A gas spring lifts the lid of a benchtop machine. At each end its eye is held in a fork, and one design must serve both ends. Origin: centre of the fork's seat.
- Spring eye: 10 mm wide, 16 mm across, on a 7.94 mm pin. Pin axis 17 mm from the seat.
- The eye swings up to 61° to one side and 5° to the other.
- The pin's clip needs the outer faces 18 mm apart.
- An M6 screw comes through the seat on the centre line and reaches 7 mm into the fork.
- Load: 220 N with the spring extended; allow 300 N compressed. The extended spring is also the lid's stop: 100 N on the open lid's front edge, 472 mm from the hinge, pulls on the forks along the spring, 54 mm from the hinge. Allow 900 N for this pull.
- The upper fork enters a deck opening 24 mm wide.
- 3,000 a year.

The section is the same along the whole fork, so I saw it from aluminium 6061-T6 bar of that profile and only have to make the holes.

The profile is 18 mm wide and 26 mm high, with an 11 mm slot that leaves the eye 0.5 mm on each side. The slot is open at both ends, so the spring can lean to 61° without touching a wall. Each piece is cut 18 mm long.

The slot's floor is 8 mm thick. It holds the 7 mm of M6 thread with 1 mm to spare, and the eye passes 1 mm above it.

The cheeks are 3.5 mm thick. At the 900 N pull the pin presses on them with 900 / (8 × 7) = 16 MPa, which is low for this alloy. At 61° this pull also tips the upper fork on its edge, 9 mm from the screw, which then takes 900 × (cos 61° + sin 61° × 17 / 9) = 1,900 N. The 7 mm of thread holds several times that. The 8 mm pin hole is reamed through both cheeks in one pass, so they line up.

CAD program (FreeCAD, mm):

```python
"""Clevis."""

import FreeCAD as App
import Part
from FreeCAD import Vector

CLEVIS_PIN = 17
CLEVIS_W, CLEVIS_GAP, CLEVIS_LENGTH = 18, 11, 18


def rod(start, way, d, length):
    return Part.makeCylinder(d / 2, length, start, way)


CLEVIS_SECTION = [
    Vector(x, -CLEVIS_LENGTH / 2, z)
    for x, z in [
        (CLEVIS_W / 2, 0),
        (CLEVIS_W / 2, 26),
        (CLEVIS_GAP / 2, 26),
        (CLEVIS_GAP / 2, 8),
        (-CLEVIS_GAP / 2, 8),
        (-CLEVIS_GAP / 2, 26),
        (-CLEVIS_W / 2, 26),
        (-CLEVIS_W / 2, 0),
    ]
]

profile = Part.Face(Part.makePolygon(CLEVIS_SECTION + CLEVIS_SECTION[:1]))
clevis = profile.extrude(Vector(0, CLEVIS_LENGTH, 0))
clevis = clevis.cut(rod(Vector(-10, 0, CLEVIS_PIN), Vector(1, 0, 0), 8, 20))
clevis = clevis.cut(rod(Vector(0, 0, -1), Vector(0, 0, 1), 6, 28))

result = clevis
Part.show(result)
```
